Every line into a robot enters through one plate at the back of its iron base, where y runs from the centre line and z from the underside: the opening spans y ±80, z 44 to 184, in a flat face that reaches y ±97 and z 203, with M5 threads at y ±88, z 44, 114 and 178. The plate carries two connectors that need openings of 65 x 35 at (-41, 72) and 52 x 35 at (47, 72), with flange holes for M4 at ±41.5, ±16 and ±35, ±16 from those centres; a battery case at (-12, 152) with M4 ears at ±63 and a 9 mm cable bush; behind it a board on M3 spacers with 5 mm studs at ±27, ±15; an M12 x 1 air union at (0, 106); and an M5 earth lug at (-66, 108). Plugs are pushed in by hand, the hall is dusty, and 400 are needed a year.

Everything here is a flat pattern of holes, so the plate is laser-cut from S235, tapped, deburred and powder-coated.

It is 5 mm thick. That matches the spacers' studs and gives the M5 earth screw six turns of thread. The connectors, battery case, spacers and earth lug screw straight into the plate, so only the air union needs a nut behind it.

At 192 x 172 mm it laps the opening by 16 mm all round, which takes the six M5 screws in 5.5 mm holes. The corners are rounded by 6 mm. A bridge of 29.5 mm stays between the two connector openings, where both flanges have screws. The hole for the battery's bush is 9.6 mm, so the bush drops in. The air union's hole is 12.5 mm, because 0.08 mm of powder on its wall would leave a 12 mm hole only 11.84 mm for a thread of up to 11.97 mm. At 12.5 mm it leaves 12.34 mm, and the thread passes with 0.37 mm to spare. All fifteen threads must be plugged while the plate is coated, or their screws won't start. The face under the lug must be kept free of powder too, or the lug has no sure contact. The drawing doesn't yet mark the plugged threads or this bare face.

The part in CadQuery (millimetres):

```python
"""Connector plate. Lies flat; (x, y) are the base's (y, z)."""

import cadquery as cq


def around(centre, spots):
    return [(centre[0] + u, centre[1] + v) for u, v in spots]


def both_sides(*spots):
    return [(u, side * v) for u, v in spots for side in (1, -1)]


CLEAR = {2.5: 2.9, 3: 3.4, 4: 4.5, 5: 5.5, 6: 6.6, 8: 9, 10: 11, 16: 18}
PLATE = dict(thick=5, edge=(-96, 96, 28, 200), screws=[(y, z) for y in (-88, 88) for z in (44, 114, 178)])
POWER_INLET = dict(at=(-41, 72), hole=(65, 35), screws=both_sides((41.5, 16), (-41.5, 16)))  # heavy-duty housing, size 10 B
SIGNAL_INLET = dict(at=(47, 72), hole=(52, 35), screws=both_sides((35, 16), (-35, 16)))  # size 6 B, so that the two can't be swapped
INLETS = (POWER_INLET, SIGNAL_INLET)
INLET_SCREWS = [spot for inlet in INLETS for spot in around(inlet["at"], inlet["screws"])]
BATTERY = dict(at=(-12, 152), screws=[(-63, 0), (63, 0)], bush=9)
AIR_INLET = (0, 106)
EARTH_STUD = (-66, 108)
BACKUP = dict(at=(-12, 152), holes=both_sides((27, 15), (-27, 15)))


def block(wide, high, radius, centre):
    """A block as thick as the plate, with rounded corners."""
    return (
        cq.Workplane("XY", origin=(*centre, 0))
        .box(wide, high, PLATE["thick"], centered=(True, True, False))
        .edges("|Z")
        .fillet(radius)
    )


x0, x1, y0, y1 = PLATE["edge"]
plate = block(x1 - x0, y1 - y0, 6, ((x0 + x1) / 2, (y0 + y1) / 2))
for inlet in INLETS:
    plate = plate.cut(block(*inlet["hole"], 3, inlet["at"]))

plate = (
    plate.faces(">Z")
    .workplane(origin=(0, 0, 0))
    .pushPoints(PLATE["screws"])
    .hole(CLEAR[5])
    .pushPoints([BACKUP["at"]])
    .hole(BATTERY["bush"] + 0.6)
    .pushPoints([AIR_INLET])
    .hole(12.5)  # passes M12 x 1 with powder on its wall
    .pushPoints([EARTH_STUD])
    .hole(5)
    .pushPoints(INLET_SCREWS + around(BATTERY["at"], BATTERY["screws"]))
    .hole(4)
    .pushPoints(around(BACKUP["at"], BACKUP["holes"]))
    .hole(3)
)

result = plate
```
